Small vacuum lines on a coating machine end in clamped joints that are opened for service. Design the end fitting that is fixed permanently to the tube.

- Tube: stainless, 16 mm outside, 1.5 mm wall, cut square.
- Joint: KF16 to ISO 2861, that is 30 mm outside, a 17.2 mm recess for the centring ring, and a 15° back for the clamp.
- The joint must not narrow the line below the tube's own bore.
- Tightness: the machine has to reach 0.005 mbar. Process gas and traces of fluorine pass through.
- The tube must find its depth and line by itself during joining.
- Three per machine, 75 a year.

Everything on the clamp side is standard, so the design work is in the tube's end. The flange is turned from stainless 304, which welds to the tube and is passivated with it.

A socket 16.1 mm across and 6 mm deep takes the tube. Its floor, 8 mm from the sealing face, sets the depth, and 0.05 mm of play all round sets the line. Between recess and socket the bore is 13 mm, the same as the tube's, so there is no step in the flow.

The neck is 20 mm across and leaves almost 2 mm round the socket, close to the tube's 1.5 mm, so both edges melt alike. The whole piece is only 14 mm long. A torch can't reach into a 13 mm bore, so the weld is outside. The thin gap behind it stays open to the vacuum and gives off gas for a while, which I accept on lines this small.

CAD program (FreeCAD, mm):

```python
"""Small flange. KF16 flange with a welding socket."""

from math import radians, tan

import FreeCAD as App
import Part
from FreeCAD import Vector

Z = Vector(0, 0, 1)
outside, recess, neck = 30, 17.2, 20  # KF16
TUBE_WALL = 1.5
SMALL_TUBE_D = 16
SOCKET_FLOOR = 8

bore = SMALL_TUBE_D - 2 * TUBE_WALL
socket = SMALL_TUBE_D + 0.1
length = SOCKET_FLOOR + 6

# (radius, z) corners, from the bore round the face to the neck and the socket;
# the face is on z = 0 and the tube runs to +z
profile = [
    (bore / 2, 2.5),
    (recess / 2, 2.5),
    (recess / 2, 0),
    (outside / 2, 0),
    (outside / 2, 3),
    (neck / 2, 3 + (outside - neck) / 2 * tan(radians(15))),
    (neck / 2, length),
    (socket / 2, length),
    (socket / 2, SOCKET_FLOOR),
    (bore / 2, SOCKET_FLOOR),
]
corners = [Vector(r, 0, z) for r, z in profile]
section = Part.Face(Part.makePolygon(corners + corners[:1]))
flange = section.revolve(Vector(0, 0, 0), Z, 360)

result = flange
Part.show(result)
```
